Each finger of a prosthetic hand is closed by a nut with an M4 x 0.7 thread, which this screw pulls toward the motor with up to 360 N at rest, and turns at up to 80 mNm. Measured from the front face of its thrust bearing (4 x 9 x 4 mm, lying from -4 to 0 in a 9 mm bore), the nut's 6 mm of thread moves between 0 and 19.6 mm; a bronze shim of 7.1 mm bore stands at -6.05 and takes the light push of opening, and the gearhead drives through a tang 2.6 x 1.46 mm whose tip reaches -4.5. The screw is greased, must not need a separate coupling, and 600 are made a year.

The pull has to reach the ball bearing, so the screw carries a collar behind it, 8.6 mm across and 2 mm wide. That leaves 0.2 mm all round in the bore and 0.05 mm to the shim.

It is turned from stainless 303 bar in one piece, 25.3 mm long, with a 4 mm shank for the thread and a chamfered end that starts the nut. On the thread's stress area of 8.8 mm² the load gives 360 / 8.8 = 41 MPa.

The tang enters a closed slot in the collar, 4.4 x 1.5 mm and 1.6 mm deep. An open slot would cut through the ring that rubs on the shim; this one ends inside the shim's 7.1 mm bore. The slot is longer than the tang is wide because its ends are round: the tang's square corners meet them 0.32 mm from the middle position, which leaves the tang 0.64 mm of play along it. The tang keeps 0.1 mm from the slot's floor during the grip, and 0.05 mm when opening pushes the screw back onto the shim.

CAD program (CadQuery, mm):

```python
"""Lead screw. The grip pulls its collar onto the ball bearing; the light push of opening runs on the bronze shim behind it.

z = 0 is the collar's rear face, and z points to the screw's tip; the front face of the bearing, from which the brief measures, lies at z = 6.
SHOULDER, SCREW_REAR and SCREW_TIP count from the finger's knuckle axis.
"""

import cadquery as cq

SCREW_D = 4
SHOULDER = -26.5
THRUST_W = 4
SCREW_COLLAR_D = 8.6
COLLAR_W = 2
SCREW_REAR, SCREW_TIP = SHOULDER - THRUST_W - COLLAR_W, -7.2
DOG_W = 1.5
DOG_POCKET = (4.4, 1.6)

LEAD_SCREW_L = SCREW_TIP - SCREW_REAR
LEAD_SCREW_PROFILE = [(SCREW_COLLAR_D, 0), (SCREW_COLLAR_D, COLLAR_W), (SCREW_D, COLLAR_W), (SCREW_D, LEAD_SCREW_L - 0.5), (SCREW_D - 1, LEAD_SCREW_L)]

length, depth = DOG_POCKET
screw = (
    cq.Workplane("XZ")
    .polyline([(d / 2, z) for d, z in [(0, 0), *LEAD_SCREW_PROFILE, (0, LEAD_SCREW_L)]])
    .close()
    .revolve(360, (0, 0), (0, 1))
    .cut(cq.Workplane("XY").slot2D(length, DOG_W).extrude(depth))
)

result = screw
```
